Two fans cool the drives in a robot's base, and this plate holds them and guards them from outside.

- Lies flush in a recess 126.6 x 76.6 mm, 2 mm deep, with R3.3 corners. M3 threads in the recess lie at the corners of a 118 x 68 rectangle about its centre.
- The window behind is 106 x 56 mm.
- Two 50 mm square fans, 10 mm deep, centred 25.5 mm to each side; their 4.4 mm holes are 40 mm apart.
- Nothing may stand proud outside, and plate and fans come out as one unit.
- IP20: no opening may pass a 12.5 mm probe; the blades spin close behind, so smaller is better.
- Indoors, in a room of up to 45 °C; the base is warmer inside.
- 200 needed each year.

A flat guard with many curved slots suits laser cutting, so the plate is 2 mm 5052 sheet, 126 x 76 mm, tumbled and anodised. It fills the recess's depth and leaves 0.3 mm all round.

Each grille is a central opening of 10.4 mm radius and two rings, 3.9 and 4.4 mm wide. Webs of 2 mm separate them and three crossing bars, 3 mm wide, tie them together. The largest ball that passes is about 5 mm, in the central sectors, well below the probe's 12.5 mm.

The fans hang on self-clinching standoffs in eight 4.2 mm holes. These sit flush outside and let the fans be screwed on from behind, so the unit comes out whole. The four corner holes are countersunk to 6.6 mm for M3 screws, 1.6 mm deep in the 2 mm sheet. A DIN 7991 head is 6 mm wide and up to 1.7 mm high, of which the cone takes only 1.5 mm, so in a 6 mm countersink it could stand 0.2 mm proud. The wider one sinks it 0.3 mm deeper, at least 0.1 mm below the face.

The part in CadQuery (millimetres):

```python
"""Fan plate."""

import cadquery as cq


def corners_of(width, height, centre=(0, 0)):
    return [(centre[0] + i * width / 2, centre[1] + j * height / 2) for i in (-1, 1) for j in (-1, 1)]


CLEAR = {2: 2.4, 2.5: 2.9, 3: 3.4, 4: 4.5, 5: 5.5, 6: 6.6}
SCREW_SINK = 6.6  # a DIN 7991 M3 head is 6 wide, and up to 0.2 higher than its cone
SHEET = 2
FAN_PLATE = (126, 76)
FAN_PLATE_SCREWS = corners_of(118, 68)
FAN = 50
FAN_HOLES = 40
FAN_CENTRES = [(-25.5, 0), (25.5, 0)]
FAN_SCREWS = [p for c in FAN_CENTRES for p in corners_of(FAN_HOLES, FAN_HOLES, c)]
CLINCH = 4.2
GRILLE_RINGS, GRILLE_SPOKE = [(0, 10.4), (12.4, 16.3), (18.3, 22.7)], 3


grille = cq.Sketch()
for inner, outer in reversed(GRILLE_RINGS):
    grille = grille.circle(outer)
    if inner:
        grille = grille.circle(inner, mode="s")
for angle in (0, 60, 120):
    grille = grille.rect(FAN, GRILLE_SPOKE, angle=angle, mode="s")

openings = cq.Workplane("XY").placeSketch(grille).extrude(-SHEET)

plate = cq.Workplane("XY").rect(*FAN_PLATE).extrude(-SHEET).edges("|Z").fillet(3)
for x, y in FAN_CENTRES:
    plate = plate.cut(openings.translate((x, y, 0)))

result = (
    plate
    .pushPoints(FAN_PLATE_SCREWS)
    .cskHole(CLEAR[3], SCREW_SINK, 90)
    .pushPoints(FAN_SCREWS)
    .hole(CLINCH)
)
```
